In front of a flooded thruster motor sits a fairing that smooths the inflow and lets cooling water through to the windings; 280 are needed a year, for fresh and sea water. Taking the joint with the motor's 39 mm base as datum, the shaft end and its 11 mm collar stand out 8 mm on the axis, the motor's lead, a 6 mm cable, leaves at one side with its middle 4 mm from the joint, out of a potted block 7 mm wide that stands out 7.5 mm and ends 15.5 mm from the axis, and two holes for 2.9 mm tapping screws lie 13.5 mm from the axis, square to the lead. There is room for 50 mm of length.

Sixteen small inlets, two deep screw wells and a hollow inside would need a costly mould with slides, so the part is sintered in nylon.

It continues the 39 mm base and closes in a half ellipse, 38 mm long in all, with a 2.5 mm wall. The hollow clears the collar.

Water enters through a ring of slots, 3 x 1.4 mm each, 11 mm ahead of the joint. They are small enough to keep gravel out and give about 60 mm² together. The ring skips the places over the screws.

The screw heads sit 6 mm ahead of the joint, at the bottom of 6.2 mm wells. Further forward the ellipse runs into the wells and would leave a feather edge, so there they open sideways in a round-ended notch. A slot in the rim fits the lead.

CAD program (build123d, mm):

```python
"""Nose cone. The joint with the motor's base lies at z = -8 and the nose points to -z; the lead leaves toward +x."""

from build123d import *

SIDES = (-1, 1)  # the two screws, either side of the axis
HUB_R = 19.5
NOSE_L = 46
BASE_FRONT_Z = -8
NOSE_SCREW_Y = 13.5
NOSE_SCREW_Z = -14
LEAD_Z = -12
NOSE_WELL_D, NOSE_LIP_Z = 6.2, -30  # the screws' wells open sideways where their outer wall is down to 1.4 mm, and leave no feather edge
VENT_Z, VENT_SLOT, VENT_ANGLES = -19, (3, 1.4), [a for a in range(9, 360, 18) if abs(a % 180 - 90) > 10]  # cooling water enters the nose cone, clear of its screws
UP, DOWN = (Align.CENTER, Align.CENTER, Align.MIN), (Align.CENTER, Align.CENTER, Align.MAX)
CUT = Mode.SUBTRACT


def at(origin, way, across=None):
    """A place whose z points that way."""
    return Plane(origin, x_dir=across, z_dir=way).location


def radial(radius, z, angles):
    return [Rot(0, 0, a) * at((radius, 0, z), (1, 0, 0), (0, 1, 0)) for a in angles]


def nose_section(wall):
    with BuildSketch(Plane.XZ) as sketch:
        with Locations((0, -20)):
            Ellipse(HUB_R - wall, NOSE_L - 20 - wall)
            Rectangle(HUB_R, 30, align=Align.MIN, mode=CUT)
            Rectangle(HUB_R - wall, 20 + BASE_FRONT_Z, align=Align.MIN)
        with Locations((0, BASE_FRONT_Z)):
            Rectangle(HUB_R + 1, NOSE_L, align=(Align.MIN, Align.MAX), mode=Mode.INTERSECT)
    return sketch.sketch


outside, inside = nose_section(0), nose_section(2.5)
with BuildPart() as nose:
    revolve(outside, Axis.Z)
    with BuildPart(mode=CUT):
        revolve(inside, Axis.Z)
        with Locations(*[(0, s * NOSE_SCREW_Y, 0) for s in SIDES]):
            Cylinder(4.6, NOSE_L, align=DOWN, mode=CUT)
    with Locations(*[(0, s * NOSE_SCREW_Y, NOSE_SCREW_Z) for s in SIDES]):
        Cylinder(NOSE_WELL_D / 2, NOSE_L, align=DOWN, mode=CUT)
        Cylinder(1.6, 10, align=UP, mode=CUT)
    with BuildSketch(*[Plane(p) for p in radial(NOSE_SCREW_Y, NOSE_LIP_Z - NOSE_L / 2, (90, 270))]):
        SlotOverall(NOSE_L, NOSE_WELL_D, rotation=90)
    extrude(amount=HUB_R - NOSE_SCREW_Y, mode=CUT)
    with BuildSketch(Plane.YZ.offset(HUB_R - 5)):
        with Locations((0, LEAD_Z + 5)):
            SlotOverall(17, 7, rotation=90)
    extrude(amount=6, mode=CUT)
    with BuildSketch(*[Plane(p) for p in radial(HUB_R + 1, VENT_Z, VENT_ANGLES)]):
        SlotOverall(*VENT_SLOT, rotation=90)
    extrude(amount=-4, mode=CUT)

result = nose.part
```
